- Clamps a robot's screen head to its tilt shaft. There is one near each end of the shaft.
- Datum: the shaft's axis.
- Shaft: 10 mm across, with a flat 4 mm from the axis, facing away from the screen. The flat runs from 55.8 mm off the shaft's middle to its end at 68.7 mm. The neck ends at 54 mm.
- Head plate: its rear face lies 34.7 mm from the axis, towards the screen. It has two clearance holes for M4 screws, 22 mm apart across the shaft.
- Cap: a flat steel bar that presses on the shaft's flat, with two M4 screws 18 mm apart across the shaft.
- The shaft is already in the robot when the head arrives, so the head must go onto it from the front.
- Load: up to 3.5 N m about the shaft, in the worst case all on one ear.
- Quantity: 2,000 a year.

Because the head is hung on a shaft that is already fitted, the seat is an open slot. It is 10.04 mm wide with a round bottom, so the journal drops in and is centred.

The top of the ear stops 0.5 mm below the shaft's flat. The cap therefore bears on the flat and not on the ear, and its screws clamp the shaft. The flat is 6 mm wide, so 3.5 N m needs 3.5 / 0.003 = 1,170 N of clamping, which two M4 screws supply.

A block of 31.75 × 12.7 mm leaves 2 mm between the slot and each of the cap's M4 threads. Four blind threads, 10 mm deep, take the cap and the plate. Milling from aluminium bar gives the close seat with no tool of its own, and keeps the moving head light.

CAD program (FreeCAD, mm):

```python
"""Head ear. The shaft runs along y through the origin; z points to the back of the head."""

import FreeCAD as App
import Part
from FreeCAD import Vector

HINGE_DEPTH = 50
SHEET_T = 2.28
PANEL_DEPTH = 13
JOURNAL = 10
SHAFT_FLAT = 4
PANEL_BACK = PANEL_DEPTH + SHEET_T
EAR_T = 12.7
EAR_W = 31.75
EAR_PITCH = 18
EAR_FEET = 22
EAR_RISE, EAR_TOP = HINGE_DEPTH - PANEL_BACK, SHAFT_FLAT - 0.5  # under and over the shaft's axis; the cap bears on the flat
Z = Vector(0, 0, 1)


SIDES = (1, -1)  # the two sides of the shaft, along x


def blind_hole(size, mouth, way):
    """Blind tapped or reamed hole from its mouth to its point; way is into the work."""
    d, drill, thread, deep = size
    bore = Part.makeCylinder(d / 2, thread, mouth, way)
    core = Part.makeCylinder(drill / 2, deep, mouth, way)
    point = Part.makeCone(drill / 2, 0, 0.3 * drill, mouth + way * deep, way)
    return bore.multiFuse([core, point]).removeSplitter()


M4_HOLE = (4, 3.3, 10, 12.5)
EAR_SEAT = JOURNAL + 0.04

ear = Part.makeBox(EAR_W, EAR_T, EAR_RISE + EAR_TOP, Vector(-EAR_W / 2, -EAR_T / 2, -EAR_RISE))

r = EAR_SEAT / 2
seat_z = (EAR_SEAT - JOURNAL) / 2
y = -EAR_T
left, right = Vector(-r, y, seat_z), Vector(r, y, seat_z)
top_left, top_right = Vector(-r, y, 20), Vector(r, y, 20)
slot = Part.Wire([
    Part.Arc(left, Vector(0, y, seat_z - r), right).toShape(),
    Part.LineSegment(right, top_right).toShape(),
    Part.LineSegment(top_right, top_left).toShape(),
    Part.LineSegment(top_left, left).toShape(),
])
ear = ear.cut(Part.Face(slot).extrude(Vector(0, 2 * EAR_T, 0)))

for pitch, z, way in ((EAR_PITCH, EAR_TOP, -Z), (EAR_FEET, -EAR_RISE, Z)):
    for s in SIDES:
        ear = ear.cut(blind_hole(M4_HOLE, Vector(s * pitch / 2, 0, z), way))

result = ear.removeSplitter()
Part.show(result)
```
